This is the upper length of a hollow post that brings a thermocouple lead out of a vacuum chamber. It plugs into a lift shaft, carries the seal and an earthing contact, and anchors the lead.

- Datum: the joint face with the lower length, which is 7.5 mm across. Its 5.48 mm spigot rises 3.5 mm, and a 2.6 mm nib rises to 5.0.
- The probe's sealed body, 4 mm across, lies from 7 to 21 mm. A 2.8 mm lead follows; this part is slid down over it.
- Shaft: 7.6 mm bore up to 23.1 mm, then 6.55 for sealing up to 27.1, then 6.0.
- O-ring 4.5 x 1.2.
- Split contact: band 4.75 mm inside, 9.8 mm long overall, with leaves that flex inward in the 6.0 bore.
- The lead is held by cast resin against a 20 N pull.
- Leak below 1e-8 mbar·l/s, up to 150 °C.
- Yearly need: 300.

Everything here is round and on one axis, so the head is turned, in 316L, which takes a vacuum-tight laser weld.

A 5.5 mm bore fits the spigot, then a 5 mm chamber clears the probe's body. A 118° cone leads the lead into a 3.1 mm bore as the head slides down. That bore sets the wall under the O-ring: the groove is 4.7 mm across, leaving 0.8. In the 6.55 bore the ring has 0.925 mm of room for a 1.2 mm cord, a squeeze of about 23%.

The 7.5 mm body ends at 23 mm, just short of the shaft's step. A waist, 4.75 mm across and 10 long, takes the contact, which snaps over the 5 mm nose and has room for its leaves. In the end, a cup 3.8 mm across and 8 deep leaves 0.5 mm of resin round the lead.

The model, in CadQuery:

```python
"""Post head."""

from math import radians, tan
import cadquery as cq

DRILL_POINT = 118
POST_D, PLUG_D, NOSE_D = 7.5, 5.4, 5
SEAM_Z = 47
SHOULDER_Z = 70
POST_TOP = 94.5
SPIGOT_D = 5.5
SPIGOT_ROOM = 4
HEAD_ROOM_D, HEAD_ROOM_TOP, HEAD_BORE_D = 5, 68.2, 3.1  # for the thermocouple's transition and its lead
CUP_D, CUP_L = 3.8, 8  # filled with epoxy round the lead
WAIST_D, WAIST_Z, WAIST_L = 4.75, 75.2, 10
POST_CHAMFER = 0.3
GLAND_D, GLAND_W = 4.7, 1.6  # the ring is squeezed 22% by the lift shaft's bore of 6.55
FUNNEL_L = HEAD_ROOM_D / 2 / tan(radians(DRILL_POINT / 2))  # a cone in the post's head guides the lead into its bore

head = (
    cq.Workplane("XY")
    .circle(POST_D / 2).extrude(SHOULDER_Z - SEAM_Z)
    .faces(">Z").workplane().circle(GLAND_D / 2).extrude(GLAND_W)
    .faces(">Z").workplane().circle(PLUG_D / 2).extrude(WAIST_Z - SHOULDER_Z - GLAND_W)
    .faces(">Z").workplane().circle(WAIST_D / 2).extrude(WAIST_L)
    .faces(">Z").workplane().circle(NOSE_D / 2).extrude(POST_TOP - WAIST_Z - WAIST_L)
    .faces("<Z").edges().chamfer(POST_CHAMFER / 2)
    .faces(">Z").edges().chamfer(POST_CHAMFER)
    .faces(">Z").workplane().cboreHole(HEAD_BORE_D, CUP_D, CUP_L)
)

room = (
    cq.Workplane("XZ")
    .polyline([
        (0, 0),
        (SPIGOT_D / 2, 0),
        (SPIGOT_D / 2, SPIGOT_ROOM),
        (HEAD_ROOM_D / 2, SPIGOT_ROOM),
        (HEAD_ROOM_D / 2, HEAD_ROOM_TOP - SEAM_Z),
        (0, HEAD_ROOM_TOP - SEAM_Z + FUNNEL_L),
    ])
    .close()
    .revolve(360, (0, 0, 0), (0, 1, 0))
)

result = head.cut(room)
```
